- Keeps a ball bearing in its bore at a slowly rocking pivot.
- Datum: the pivot axis, on the flat face of a side plate.
- The bearing is 15 × 28 × 7 and its outer ring lies flush with that face. Its inner ring, 19.2 mm across, stands still while plate and outer ring rock by ±20°.
- An 18 mm washer with an M5 screw sits on the inner ring, and is fitted after this part.
- Four M4 screws at (±15, ±15) mm run through the plate into a housing behind it.
- Push along the axis: up to 160 N, when the robot stands crosswise on a wall.
- Some spray.
- Build: 40 a year.

This is a flat job: it only has to press on the outer ring and leave the inner one free. A laser cuts it whole from 2 mm 5052 sheet, and tumbling takes off the burr that could hold it away from the ring.

The hole is 25 mm. It covers the 28 mm outer ring by 1.5 mm all round and stays 2.9 mm clear of the inner ring. The 18 mm washer passes through it with 3.5 mm to spare on each side, so the pivot can be taken apart with the cap in place.

The outline is a 42 mm square with 6 mm corners, which leaves 3.75 mm beside the 4.5 mm screw holes. Four screws share the 160 N, 40 N each. The alloy stands spray without a coating.

The part in CadQuery (millimetres):

```python
"""Bearing cap."""

import cadquery as cq

CLEAR = {2.5: 2.9, 3: 3.4, 4: 4.5, 5: 5.5}
SHEET = 2
HOUSING_W = 42
HOUSING_R = 6
HOUSING_BOLT = 15
HOUSING_LIP_D = 25
HOUSING_BOLTS = [(x, y) for x in (-HOUSING_BOLT, HOUSING_BOLT) for y in (-HOUSING_BOLT, HOUSING_BOLT)]


def make_bearing_cap():
    return (
        cq.Workplane("XY")
        .rect(HOUSING_W, HOUSING_W)
        .extrude(SHEET)
        .edges("|Z")
        .fillet(HOUSING_R)
        .cut(cq.Workplane("XY").circle(HOUSING_LIP_D / 2).extrude(SHEET))
        .cut(cq.Workplane("XY").pushPoints(HOUSING_BOLTS).circle(CLEAR[4] / 2).extrude(SHEET))
    )


result = make_bearing_cap()
```
